The emergency stop of a bench machine is a bought station on a cable, 68 mm square and 170 g, and it needs a foot that keeps it upright on the bench when someone hits the button, even with a push on its middle that leans 20° from vertical. The button's top is 92 mm above the station's underside; the station's floor is 2.5 mm thick, with two holes for M4 screws at (-27, -20) and (27, 20) mm from its centre, and the cable leaves at the side. The foot is handled daily, and the yearly need is 150.

On its own the 68 mm station has no margin: 34 mm over 92 mm is 20.3°. A foot of 100 x 110 mm puts its nearest edge 50 mm from the middle. With the button now 100 mm above the bench, a push may lean 26° before its line leaves the foot.

I mill it from 6061 plate, 8 mm thick. That weighs about 230 g, more than the station, and keeps the weight low. The thickness also suits the screws: an M4 x 10 driven from inside the box leaves 7.5 mm in the thread and ends 0.5 mm above the bench.

The threads go right through, which is simplest to cut. Corners of 14 mm radius and a 2 mm rounding on the upper edge make it pleasant to pick up, and the surface is satin anodised. The lower edge, which the fingers reach under, would be sharp as milled, so it has a 0.5 mm chamfer. That leaves 49.5 mm from the middle to the nearest edge, and a push may still lean 26°.

CAD program (CadQuery, mm):

```python
"""Pendant plate."""

import cadquery as cq

PENDANT_PLATE = (100, 110, 8)
PENDANT_HOLES = [(-27, -20), (27, 20)]

length, width, t = PENDANT_PLATE

result = (
    cq.Workplane("XY")
    .box(length, width, t, centered=(True, True, False))
    .edges("|Z").fillet(14)
    .faces(">Z").edges().fillet(2)
    .faces("<Z").edges().chamfer(0.5)  # fingers reach under this edge
    .faces(">Z").workplane(origin=(0, 0, t))
    .pushPoints(PENDANT_HOLES)
    .hole(4)
)
```
